- Rear cross member in the base of a wet-process cabinet. It closes the frame's two rear corners and carries both rear levelling feet. 60 a year.
- Datum: the middle of the rail, x to either side.
- Bottom rails: 25 mm square tubes on centrelines x ±215.5. They come from the front, level with this rail, and end in 45° cuts in plan.
- Rear posts: 25 mm square, standing on the two corners.
- Levelling feet: each screws into an upright bush 17.9 mm across and 27 long, at x ±191.
- Floor panel: lies on the top face, with M6 screws from above at x ±110.
- Load: on an uneven floor one foot may carry half of the 190 kg machine, 190 x 9.81 / 2 = 930 N.
- Deionized water may drip on it.

The rail turns two frame corners and takes a foot's load 24.5 mm inside each post's centreline. I saw it from 25 mm square 304 tube with a 2.5 mm wall, the bottom rails' height, so the posts and the floor panel get one level surface.

Both ends are mitred at 45°, which makes the rail 456 mm long behind and 406 in front. The mitres also close the bottom rails' open ends.

An 18 mm hole for each bush runs through top and bottom walls. The tube is 20 mm wide inside, so the hole leaves both side walls whole. They carry the bending there: 930 N x 24.5 mm = 22.8 N m, over about 560 mm³, is 41 MPa. 304 yields at about 205.

A 2.5 mm wall is thin for an M6 thread, and nobody can hold a nut inside a closed tube. The floor screws therefore get 9 mm holes for rivet nuts.

The part in build123d (millimetres):

```python
"""Foot rail. Its mitres close the bottom rails' rear ends.

It is drawn along z from the middle of one mitre, so the brief's datum lies at z = 215.5 and its x runs along z. Here -x is up and +y is the rear.
"""

from build123d import *

PX = (1, 0, 0)
NX = (-1, 0, 0)
PY = (0, 1, 0)
SIDES = (-1, 1)
DOWN = (Align.CENTER, Align.CENTER, Align.MAX)


def aim(point, way):
    """A place whose z axis points that way."""
    return Location(Plane(origin=point, x_dir=PY if abs(Vector(way).X) > 0.9 else PX, z_dir=way))


WIDTH = 480
SIDE_T = 12
INNER_X = WIDTH / 2 - SIDE_T
TUBE, CORNER_MITRE, TUBE_WALL = 25, 45, 2.5
RIVET_NUT = (9, 12)
POST_X = INNER_X - TUBE / 2
FLOOR_SCREW_X = 110
CASTOR_X = 191
FOOT_BUSH_D = 18


def drill(places, d, depth):
    """Holes that go in against each place's z axis."""
    with Locations(*places):
        Cylinder(d / 2, depth, align=DOWN, mode=Mode.SUBTRACT)


def square_tube(length, start=0, end=0):
    """The ends are mitred by these angles about x."""
    with BuildSketch(Plane.XY.offset(-TUBE)) as section:
        RectangleRounded(TUBE, TUBE, TUBE_WALL)
        Rectangle(TUBE - 2 * TUBE_WALL, TUBE - 2 * TUBE_WALL, mode=Mode.SUBTRACT)
    extrude(section.sketch, length + 2 * TUBE)
    split(bisect_by=Plane(Rot(start, 0, 0)), keep=Keep.TOP)
    split(bisect_by=Plane(Pos(0, 0, length) * Rot(end, 0, 0)), keep=Keep.BOTTOM)


def tube_holes(heights, way, d=RIVET_NUT[0], through=False):
    drill([aim(Vector(way) * TUBE / 2 + Vector(0, 0, z), way) for z in heights], d, TUBE if through else 2 * TUBE_WALL)


with BuildPart() as part:
    square_tube(2 * POST_X, -CORNER_MITRE, CORNER_MITRE)
    tube_holes([POST_X + s * FLOOR_SCREW_X for s in SIDES], NX)
    tube_holes([POST_X + s * CASTOR_X for s in SIDES], NX, FOOT_BUSH_D, through=True)

result = part.part
```
